This part holds the pivots of the spring mechanism in a panelboard's 800 A and 1200 A breakers. It stands on the floor of the middle pole. Measure x toward the load end and z up from that floor, starting below the handle's pivot.

- Handle yoke: rocks about z 60.5 on 10.1 mm forks in legs 46.9 mm apart inside. It must stop at 16.5° each way, on the edges of its bridge, 12 mm either side of its centre line and 52.5 to 55.5 mm from the pivot. A 6 mm pin across its legs, 45.75 mm from the pivot, swings from x -44.2, z 72.3 to x -30.6, z 94.5. Beyond 20 mm either side of the middle, the handle's underside sweeps round at 57 mm from the pivot.
- Fixed 6 mm pins: x -27, z 71 and x -23.25, z 87.5.
- Crossbar, 16.5 mm: x 6, z 38. Trip bar, 9 mm: x 37.5, z 65. Both enter from the load side.
- Toggle: swings across the middle just above the handle's pivot, with springs reaching 20.05 mm either side.
- Floor: an M5 screw comes up through it at x -10, and a 5.7 mm locating peg stands on it at x 2.25, both on the middle line.

The springs press the yoke on its pivot with up to 620 N. A hand may push 200 N at 92.5 mm radius. The part is live; keep 32 mm from the line conductor, which ends at x -55.5. Quantity: 8,000 a year.

The pivots need two stiff cheeks with a clear space between them, so I fold a U from 2.66 mm S355 sheet in a progressive die. The cheeks stand 41 mm apart, 0.45 mm clear of the springs on each side. Outside they leave 0.3 mm to each yoke leg.

A shaft right across would stand in the toggle's way. Instead, a 10 mm hollow trunnion is drawn out of each cheek, and the yoke's forks sit on these.

Horns at the top stop the yoke's bridge at 16.5°. A hard push puts 200 × 92.5 / 54 = 343 N on them, shared by two cheeks. The slots for the crossbar and trip bar open toward the load end, so the frame slides over the crossbar.

Holes for the two fixed pins are reamed through both cheeks together, which lines them up, and are 0.02 mm under size to grip. The foot ends at x -20 and the cheeks lean out above it, which leaves about 34 mm to the line conductor. It has an M5 thread and a hole for a locating peg.

The part in CadQuery (millimetres):

```python
"""Large mechanism frame. A U on the floor of the middle pole. The handle yoke rocks on its two drawn trunnions, between its horns.
The mechanism counts as live with the load side of that pole: its foot keeps an open contact's gap from the line strap,
and the handle, the case's walls and the insulating film on the case's back insulate it from all else.
Z starts at the crossbar's axis, 38 mm above the floor."""

from math import atan2, cos, degrees, dist, radians, sin
import cadquery as cq

SIDES = (-1, 1)
CROSSBAR = (4, 0)
HANDLE_PIVOT = (0, 15)
CRADLE_PIVOT = (-18, 22)
STOP_PIN = (-15.5, 33)
TRIP_BAR = (25, 18)
JOURNAL = 5.5
TRIP_JOURNAL = 3
BRIDGE_HALF = 8
HORN = (31, 36.8)
THROW = 16.5
TIGHT = 0.02
YOKE_GAP = 0.3


def polar(origin, length, angle):
    """The point at this distance from origin, leaning from upright toward the load end."""
    return origin[0] + length * sin(radians(angle)), origin[1] + length * cos(radians(angle))


def lean(origin, point):
    return degrees(atan2(point[0] - origin[0], point[1] - origin[1]))


def swung(point, origin, angle):
    return polar(origin, dist(origin, point), lean(origin, point) + angle)


k = 1.5
floor = 13 - 51  # from the mechanism's axis
pin = 6
t = 2.66
cheek_y = 20.5  # inner face of each cheek
frame_screw = 5
trunnion = 10
anchor = -10


def scaled(*points):
    return [(x * k, z * k) for x, z in points]


FRAME_HEEL, FRAME_PEG_X = 7, 1.5  # the mechanism frame's foot, with a peg here and a screw at its anchor

side, foot, toe = cheek_y + t / 2, floor / k - 3, (anchor - 2 * frame_screw) / k
root, tip = (swung((BRIDGE_HALF, HANDLE_PIVOT[1] + height), HANDLE_PIVOT, THROW) for height in HORN)
horn, pivot = [(21, 46.2), tip, root], scaled(HANDLE_PIVOT)
cheek = [(toe, foot), (FRAME_HEEL, foot), (FRAME_HEEL, -9.5), (11, -9.5), (11, 11), (30, 11), (30, 25),
         *horn, *((-x, z) for x, z in horn[::-1]), (-17.7, 36.5), (-24, 26), (toe, foot + 12)]

# The bent strip
height = 50 * k - floor
channel = (
    cq.Workplane("XY", origin=(0, 0, floor))
    .box(100 * k, 2 * (cheek_y + t), height, centered=(True, True, False))
    .edges("|X and <Z").fillet(2 * t)
)
inside = (
    cq.Workplane("XY", origin=(0, 0, floor + t))
    .box(110 * k, 2 * cheek_y, height, centered=(True, True, False))
    .edges("|X and <Z").fillet(t)
)

# The cheeks' profile, with open slots for the crossbar and the trip bar
profile = cq.Workplane("XZ").polyline(scaled(*cheek)).close().extrude(side + t, both=True)
for (x, z), radius in zip(scaled(CROSSBAR, TRIP_BAR), (JOURNAL, TRIP_JOURNAL)):
    width = 2 * radius * k + 0.2
    slot = cq.Workplane("XZ").center(x + 5 * k, z).slot2D(10 * k + width, width).extrude(2 * side, both=True)
    profile = profile.cut(slot)
# All corners are rounded; the slots' arcs already run smoothly into their sides
profile = (
    profile.edges("|Y")
    .filter(lambda e: all(abs(e.Center().x - x * k) > 0.01 for x in (CROSSBAR[0], TRIP_BAR[0])))
    .fillet(t / 2)
)

frame = channel.cut(inside).intersect(profile)

# Trunnions
for s in SIDES:
    frame = frame.union(
        cq.Workplane("XZ", origin=(0, s * cheek_y, 0))
        .pushPoints(pivot).circle(trunnion / 2).extrude(-s * (2 * t + YOKE_GAP))
    )

# Holes across the cheeks
for points, diameter in ((pivot, trunnion - t), (scaled(CRADLE_PIVOT, STOP_PIN), pin - TIGHT)):
    frame = frame.cut(
        cq.Workplane("XZ").pushPoints(points).circle(diameter / 2).extrude(1.5 * side, both=True)
    )

# Screw and peg holes in the foot
for x, diameter in ((anchor, frame_screw), (FRAME_PEG_X * k, 4 * k)):
    frame = frame.cut(
        cq.Workplane("XY", origin=(x, 0, floor)).circle(diameter / 2).extrude(t)
    )

result = frame
```
